Small carriers roll inside a jib rail and hold up a suction hose. Each weighs on its four wheels with no more than 50 N. Design the axle that carries one pair of wheels.

Everything is symmetrical about the middle of the carrier's body, which is acetal, 20 mm thick, with a reamed 12 mm hole. On each side a sealed ball bearing, 10 x 26 x 8, has its inner face 11 mm from the middle. The wheel around it reaches out to 24 mm and has a 22 mm recess outside the bearing. The track's walls are at 25.5 mm. The axle stands still and the bearings must not wander off it. Axle and bearings go on by hand press and pliers. We need 240 a year.

This is a small stepped pin with two bearing seats, so it is turned from C45 bar and zinc-plated.

The middle is 12.03 mm in diameter, a press fit in the body's 12 mm hole. A collar, 14 mm across and 1 mm thick, stops it against one face. On the other side the press seat runs 1 mm past the body. Both bearings thus find a shoulder 11 mm from the middle, and their outer rings clear the plastic by 1 mm.

The ends are 10 mm for the bearings. Grooves 9.6 mm in diameter and 1.1 wide begin 19 mm from the middle, just outside the bearings, for standard 10 x 1 circlips. These sit in the wheels' recesses.

The axle is 44 mm long. Its ends stay 2 mm inside the wheels' outer faces, so the wheel and not the steel touches the track's wall. Half-millimetre chamfers start the bearings.

The model, in build123d:

```python
"""Carrier axle."""

from build123d import *

WHEEL_IN = 11
WHEEL_BEARING = (10, 26, 8)
AXLE_D = 12
AXLE_SHOULDER = 14
AXLE_END = 22
CIRCLIP_GROOVE, CIRCLIP_T = 9.6, 1  # DIN 471 10 x 1
CARRIER_T = 20


def outline(points, plane=Plane.XY, rounds=0):
    """A sketch through corner points."""
    with BuildSketch(plane) as sketch:
        with BuildLine():
            Polyline(*points, close=True)
        make_face()
        if rounds:
            fillet(sketch.vertices(), rounds)
    return sketch.sketch


def spin(points, axis="z", mode=Mode.ADD):
    """Revolves an outline of (radius, place along the axis)."""
    if axis == "z":
        revolve(outline(points, Plane.XZ), Axis.Z, mode=mode)
    else:
        revolve(outline([(x, r) for r, x in points]), Axis.X, mode=mode)


def groove(r, start, width, depth):
    """Outline points of a groove in a diameter of radius r, in rising order."""
    return [(r, start), (r - depth, start), (r - depth, start + width), (r, start + width)]


plate = CARRIER_T

r, seat, shoulder = WHEEL_BEARING[0] / 2, AXLE_D / 2 + 0.015, AXLE_SHOULDER / 2
end = [(r, WHEEL_IN), *groove(r, WHEEL_IN + WHEEL_BEARING[2], CIRCLIP_T + 0.1, r - CIRCLIP_GROOVE / 2), (r, AXLE_END - 0.5), (r - 0.5, AXLE_END), (0, AXLE_END)]
with BuildPart() as part:
    spin([*((q, -z) for q, z in reversed(end)), (seat - 0.3, -WHEEL_IN), (seat, 0.3 - WHEEL_IN), (seat, plate / 2), (shoulder, plate / 2), (shoulder, WHEEL_IN), *end])

result = part.part
```
